Air for a sprayer's tank bay comes in through the sloping rear of its hood. The openings there need a tidy cover that lets air through.

Datum: the crease at the slope's foot, on the vent's centre line; s runs up the slope.
- The hood is 1.5 mm painted aluminium, flat from s = 2 to s = 182.
- It has six 20 mm holes in two columns, 20.5 mm to each side of the centre line, at s = 70, 111 and 152.
- A filter foam, 90 x 123 mm, is stuck behind them.
- A window frame 90 mm wide sits below the crease on the same centre line.

The cover carries no load but the touch of a hand. Nothing may stick into the bay, where it would tear the foam. Rain, sun and chlorine mist. Make 80 a year.

With no load to carry, this can be a flat plate bonded on the hood. Screws would come through into the foam.

I laser-cut it from 1.5 mm 5052-H32, the hood's own kind of metal, so the two don't corrode each other or expand differently. It is 90 mm wide, to line up with the window frame, and 155 mm long, which fits on the flat of the slope.

Its six holes are 18 mm, against 20 mm in the hood. That hides the hood's edges and allows 1 mm of error when the plate is placed. Together they pass 6 x 254.5 = 1527 mm² of air. Beside the holes, plate and hood overlap by 14.5 mm for the adhesive. Corners are rounded to 5 mm, and tumbling takes the sharpness off every edge, holes included. Then the plate is painted, edges too, because chlorine mist pits bare aluminium.

The part in build123d (millimetres):

```python
"""Vent plate. The origin is the middle of its lower edge, at s = 21 on the hood; y runs up the slope, and the face on z = 0 is bonded."""

from build123d import *

SIDES = (1, -1)
SHEET = 1.5
BEZEL_W = 90
VENT_L = 155
VENT_D = 18
VENT_FIRST = 49
VENT_PITCH = 41
VENT_HOLES = [(s * VENT_PITCH / 2, VENT_FIRST + k * VENT_PITCH) for s in SIDES for k in range(3)]


def pierced(plane, depth, *groups):
    """Round holes square to the plane, depth to each side; each group is a diameter and its places."""
    with BuildSketch(plane) as holes:
        for d, places in groups:
            with Locations(*places):
                Circle(d / 2)
    extrude(holes.sketch, amount=depth, both=True, mode=Mode.SUBTRACT)


with BuildPart() as plate:
    with BuildSketch():
        RectangleRounded(BEZEL_W, VENT_L, 5, align=(Align.CENTER, Align.MIN))
    extrude(amount=SHEET)
    pierced(Plane.XY, 2 * SHEET, (VENT_D, VENT_HOLES))

result = plate.part
```
